- 120 a year, one for each drone.
- Lets the hull breathe, so that the barometer inside reads outside pressure. The hull is not sealed elsewhere: a cable grommet in the belly has a 10 mm bore, which its five leads don't fill.
- Sits in the hull's flat top rim: 1.2 mm aluminium sheet with a 9.5 mm hole, countersunk at 90° to 11 mm. Datum: the rim's upper face.
- A porous plug, 4.6 mm across and 3 mm long, is pressed in from below and keeps water out.
- A soft sponge gasket, 4.5 mm wide, crosses the bush. Its outer edge passes 0.8 mm from the hole's centre, on the hatch side. It must seal over the bush without a step, and part of the air passage must stay open beyond it.
- Load: only the gasket's light pressure, about 0.015 MPa.
- Rain and condensation. The shut lid reaches over the whole bush, 2.6 mm above the rim, and keeps falling rain out of the bore.

The gasket decides the shape: nothing may stand above the rim. A 90° head therefore sinks into the countersink and finishes flush. Its edge stops at 10.6 mm with a 0.2 mm upright land, so there is no knife edge to burr. This leaves a groove 0.2 mm wide and deep round the head, which on the hatch side comes out 0.2 mm past the gasket's inner edge: left open, it would let water creep through under the gasket. So the epoxy that bonds the bush in also fills the groove all round, and is wiped flush with the rim.

The shank is 9.4 mm in the 9.5 mm hole, which leaves room for adhesive. The 4.5 mm bore grips the 4.6 mm plug. About 3 mm of the bore's width stays open beyond the gasket's edge.

The 7 mm length holds the 3 mm plug at the bottom, 4 mm below the rim and out of the gasket's reach.

Stainless 303 stands the damp and turns cleanly. The bush comes from bar, shank first, and is parted off at the head.

The part in FreeCAD (millimetres):

```python
"""Rim bush. Vent through which the barometer breathes; it lies flush in the rim, so that the gasket seals across it."""

import FreeCAD as App
import Part
from FreeCAD import Vector

BUSH_D = 9.5
BUSH_BORE = 4.5
BUSH_HEAD_D = 11
BUSH_LENGTH = 7


def half_section(*points):
    """The section of a turned piece, from (diameter, z) corners."""
    corners = [Vector(d / 2, 0, z) for d, z in points]
    return Part.Face(Part.makePolygon(corners + corners[:1]))


BUSH_SHANK, BUSH_END, BUSH_RIM = BUSH_D - 0.1, -BUSH_LENGTH, BUSH_HEAD_D - 0.4  # epoxy fills the groove round the head, flush with the hull's rim
BUSH_OUTSIDE = [(BUSH_SHANK - 0.8, BUSH_END), (BUSH_SHANK, BUSH_END + 0.4), (BUSH_SHANK, (BUSH_SHANK - BUSH_HEAD_D) / 2), (BUSH_RIM, -0.2), (BUSH_RIM, 0)]

bush = half_section(*BUSH_OUTSIDE, (BUSH_BORE, 0), (BUSH_BORE, BUSH_END)).revolve(Vector(0, 0, 0), Vector(0, 0, 1), 360)

result = bush
Part.show(result)
```
